- This nut takes the M5 steel screw that clamps syringes onto an aluminium holder. The screw is turned some 11 turns up and down at each change of syringe.
- Datum: the holder's underside, which lies on the pump's deck.
- Holder: an 8 mm bore from 2 to 8 mm up, with a recess below it, 11.5 wide and 2 deep. Above 8 mm the bore widens to 10.5, and at 20.5 it opens into a slot where the clamp bar moves.
- Spring: stands on the step at 8 mm, around the screw; 8.3 mm inside.
- Liquid: water and 70% ethanol run into the wide bore and leave by a 3 mm side hole centred 9 mm up. None may run down the screw, as electronics lie below.
- Load: a hard turn of 0.5 N m pulls the nut up with 0.5 / (0.2 x 0.005) = 500 N.
- Needed: 600 a year.

A steel screw that runs up and down at every change of syringe would soon wear a thread in the aluminium holder. The thread therefore gets its own nut of phosphor bronze, which runs well on steel and stands ethanol. It is round all over, so it is turned and tapped M5 right through.

- **Rim:** 11 mm wide and 2 thick, it sits in the recess from below. The screw pulls it against the holder, and 500 N on the ring between 8 and 11 mm gives 11 MPa. The press fit has to keep the nut from turning, and liquid in the wide bore from seeping down around it to the electronics.
- **Body:** 8.03 mm, pressed into the 8 mm bore.
- **Length 20 mm:** the mouth stands 9.5 mm above the top of the drain hole, so liquid in the bore leaves before it rises to the thread. It also stays 0.5 mm below the slot, clear of the bar. Whether liquid creeps down the screw itself is to be tested.
- **Upper part:** it stands inside the spring and keeps it upright. A small chamfer leads the spring on.

The model, in OpenSCAD:

```openscad
// Clamp nut.

$fn = 96;

BUSH_PRESS = 0.03;
CLAMP_NUT_D = 8;
CLAMP_NUT_H = 20;
CLAMP_NUT_RIM = 11;
CLAMP_NUT_FOOT = 2;

r = (CLAMP_NUT_D + BUSH_PRESS) / 2;
rim = CLAMP_NUT_RIM / 2;

// The solid of a closed (radius, z) profile.
module turned(profile) {
    rotate_extrude()
        polygon(profile);
}

turned([
    [2.5, 0],
    [rim, 0],
    [rim, CLAMP_NUT_FOOT],
    [r, CLAMP_NUT_FOOT],
    [r, CLAMP_NUT_H - 0.5],
    [r - 0.3, CLAMP_NUT_H],
    [2.5, CLAMP_NUT_H]
]);
```
